Behind the chest of a serving robot, one plate carries the controller board and the posts of the rear service hatch. Positions are in mm from the robot's centre line and the floor.

- Frame: M5 threads at ±50, 860 and ±80, 1,019, all in one upright plane.
- Four hatch posts, 10 across with M4 threads: ±70, 893 and ±108, 1,058. They stand square to the plate.
- Controller board: 120 × 90, centred at 950, with M3 holes at 110 × 80. Its solder side must not touch metal.
- Harness: a bundle up to 32 across passes at 800 and must be held there, so that its weight is off the plugs.
- Obstacle: the neck's foot, a disc 56 across, cuts through the plate's plane from 1,031.5 upward.
- Load: 100 N pushed on the hatch, at worst on the two upper posts.
- 200 a year.

Everything mounts in one plane, so a flat laser-cut blank is enough, in 2 mm DC01 with zinc plating. The outline follows the fixing points.

The middle of the top edge stops at 1,029.5 mm, 2 mm below the neck's foot. Two horns rise on either side of it to reach the upper hatch posts. At the bottom, a tongue 52 mm wide drops to 786 mm. Two 3 × 8 mm slots in it take a cable tie round the harness.

The board stands on pressed-in standoffs in 4.2 mm holes, which keeps its solder side clear. The frame screws have 5.5 mm holes and the post screws 4.5 mm.

With 50 N on each upper post, 48 mm from the nearest frame screw, the section through that screw sees 2,400 N mm. About 62 mm of net width gives 58 MPa.

The part in build123d (millimetres):

```python
"""Control plate. Its y is the height above the floor."""

from build123d import *

SHOULDER_Z = 1019
SHEET = 2
CLEAR = {3: 3.4, 4: 4.5, 5: 5.5, 6: 6.6, 8: 9}
TUBE = 25
POST_X = 50
BOARD = (120, 90)
BOARD_INSET = 5
STANDOFF_D = 4.2
CONTROL_Z, CONTROL_SCREWS = 950, ((POST_X, 860), (80, SHOULDER_Z))
TIE_Z = 800
TIE_R = 16
TIE_SLOT = (3, 8)
TONGUE_HALF = 26
HATCH_POSTS = ((70, 893), (108, 1058))
SIDES = (-1, 1)


def corners(x, y):
    return [(a * x, b * y) for b in SIDES for a in SIDES]


def board_holes(size):
    return corners(size[0] / 2 - BOARD_INSET, size[1] / 2 - BOARD_INSET)


def mirrored(points):
    return [(side * x, y) for x, y in points for side in SIDES]


(low_x, low_z), (high_x, high_z) = HATCH_POSTS
bottom = CONTROL_SCREWS[0][1] - 10
half = [(TONGUE_HALF, TIE_Z - 14), (TONGUE_HALF, bottom), (POST_X + 12, bottom), (low_x + 12, low_z - 12), (high_x + 11, high_z - 30), (high_x + 11, high_z + 11), (high_x - 20, high_z + 11), (POST_X, SHOULDER_Z + TUBE / 2 - 2)]
with BuildPart() as plate:
    with BuildSketch() as outline:
        Polygon(*half, *[(-x, z) for x, z in reversed(half)], align=None)
        fillet(outline.vertices(), 6)
        for holes, d in ((mirrored(CONTROL_SCREWS), CLEAR[5]), (mirrored(HATCH_POSTS), CLEAR[4]), ([(x, CONTROL_Z + z) for x, z in board_holes(BOARD)], STANDOFF_D)):
            with Locations(*holes):
                Circle(d / 2, mode=Mode.SUBTRACT)
        with Locations(*mirrored([(TIE_R + TIE_SLOT[0] / 2, TIE_Z)])):
            RectangleRounded(*TIE_SLOT, 1, mode=Mode.SUBTRACT)
    extrude(amount=SHEET)

result = plate.part
```
